A toy mantis needs two feelers that survive the post and a child's fingers. The head is hollow and made in two halves, which are glued together after the feelers are laid in.

Datum: the tip of the lamp inside the head, on the head's centre line.

- The feelers leave through two 1.64 mm holes, 3.8 mm to each side, level with the datum.
- At the holes, the head's inner wall lies 2.2 mm ahead of the datum and the outer skin about 4.5 mm ahead.
- Nothing may press on the lamp.
- A pull on either feeler must not draw it out.
- They must spring back after being bent flat in a box.
- Tips stay within 35 mm forward, 25 mm to each side and 18 mm up.
- 120,000 sets a year.

Bending flat and springing back rules out a rigid plastic at this thickness, so the feelers are moulded in TPE.

Making both as one piece stops the pull, and leaves one part to handle instead of two. A crossbar 1.4 mm deep and 3 mm high joins them inside the head. It is far wider than either hole, but width alone would not hold: soft TPE bends, and end-on a bar only 1.2 mm high, with 1.7 mm², could slip through the hole's 2.1 mm², with the other feeler after it like a lace. At 3 mm the bar has 4.2 mm², twice the hole's area, and catches on the wall above and below each feeler. For that it is centred on the feelers' height, and its ends run 0.2 mm past their centre lines. The hollow head has room for it, with about 0.2 mm left at the bar's upper front corners. The bar's back stands 0.1 mm ahead of the lamp.

Each feeler starts at 1.6 mm, which fills its 1.64 mm hole, and runs straight through the wall. It then curves up and outward and tapers to 1.1 mm, with a small ball at the tip in place of a sharp end. The tips lie about 30 mm ahead, 21 mm out and 14 mm up. The mould parts along both feelers, and the gate sits on the front of the crossbar, midway between them, where the closed head hides it and its stub has 1.4 mm to the wall. On the back, the stub would press on the lamp.

CAD program (FreeCAD, mm):

```python
"""Antennae. Both feelers on one yoke, which lies between the head's front wall and the lamp.

The lamp's tip, the datum, is at (-87.9, 0, 49.5); forward is -x and up is +z.
"""

import math
import FreeCAD as App
import Part
from FreeCAD import Vector

ANTENNA = [(-89.5, 3.8, 49.5, 1.6), (-93, 3.8, 49.5, 1.6), (-97.5, 4.6, 50.1, 1.6), (-103.5, 7, 54, 1.5), (-109.3, 10.8, 59.4, 1.4),
           (-114, 16, 62.6, 1.25), (-117.3, 21.2, 63.3, 1.1)]  # x, y, z, thickness
YOKE_X = (-89.4, -88)
YOKE_H, YOKE_PAST = 3, 0.2  # too high to follow a pulled feeler through its hole; how far each end runs past the feeler's centre line


def between(rows, x):
    """The row at x, on curves that pass through the given rows and never overshoot them."""
    rates = [[(v - u) / (b[0] - a[0]) for u, v in zip(a, b)] for a, b in zip(rows, rows[1:])]
    slopes = [rates[0], *([2 * p * q / (p + q) if p * q > 0 else 0 for p, q in zip(a, b)] for a, b in zip(rates, rates[1:])), rates[-1]]
    k = min(max(sum(r[0] <= x for r in rows) - 1, 0), len(rows) - 2)
    h = rows[k + 1][0] - rows[k][0]
    t = (x - rows[k][0]) / h
    return [(1 + 2 * t) * (1 - t) ** 2 * a + t * (1 - t) ** 2 * h * p + t * t * (3 - 2 * t) * b + t * t * (t - 1) * h * q
            for a, b, p, q in zip(rows[k], rows[k + 1], slopes[k], slopes[k + 1])]


def even(rows, count):
    """So many rows at even steps along the outline, for a loft without bulges."""
    run = [0]
    for a, b in zip(rows, rows[1:]):
        run.append(run[-1] + math.dist(a, b))
    table = [(s, *r) for s, r in zip(run, rows)]
    return [between(table, run[-1] * k / (count - 1))[1:] for k in range(count)]


def rod(path, seam, step=2.5):
    """A round rod along points (x, y, z, thickness)."""
    rows = even(path, max(5, round(sum(math.dist(a, b) for a, b in zip(path, path[1:])) / step)))
    line = Part.BSplineCurve()
    line.interpolate(Points=[Vector(*r[:3]) for r in rows], Parameters=[float(k) for k in range(len(rows))])
    wires = []
    for k, r in enumerate(rows):
        circle = Part.makeCircle(r[3] / 2)
        circle.Placement = facing(Vector(*r[:3]), line.tangent(float(k))[0], seam)
        wires.append(Part.Wire([circle]))
    return Part.makeLoft(wires, True, False, False, 8)


def facing(origin, way, toward):
    return App.Placement(origin, App.Rotation(toward, Vector(0, 0, 0), way, "ZXY"))


x, y, z, d = ANTENNA[0]
antennae = Part.makeBox(YOKE_X[1] - YOKE_X[0], 2 * (y + YOKE_PAST), YOKE_H, Vector(YOKE_X[0], -y - YOKE_PAST, z - YOKE_H / 2))
for side in (-1, 1):
    path = [(px, side * py, pz, pd) for px, py, pz, pd in [(x + 1, y, z, d), *ANTENNA[1:]]]
    antennae = antennae.fuse(rod(path, Vector(0, 0, 1), 1.8))
    antennae = antennae.fuse(Part.makeSphere((path[-1][3] + 0.1) / 2, Vector(*path[-1][:3])))

result = antennae
Part.show(result)
```
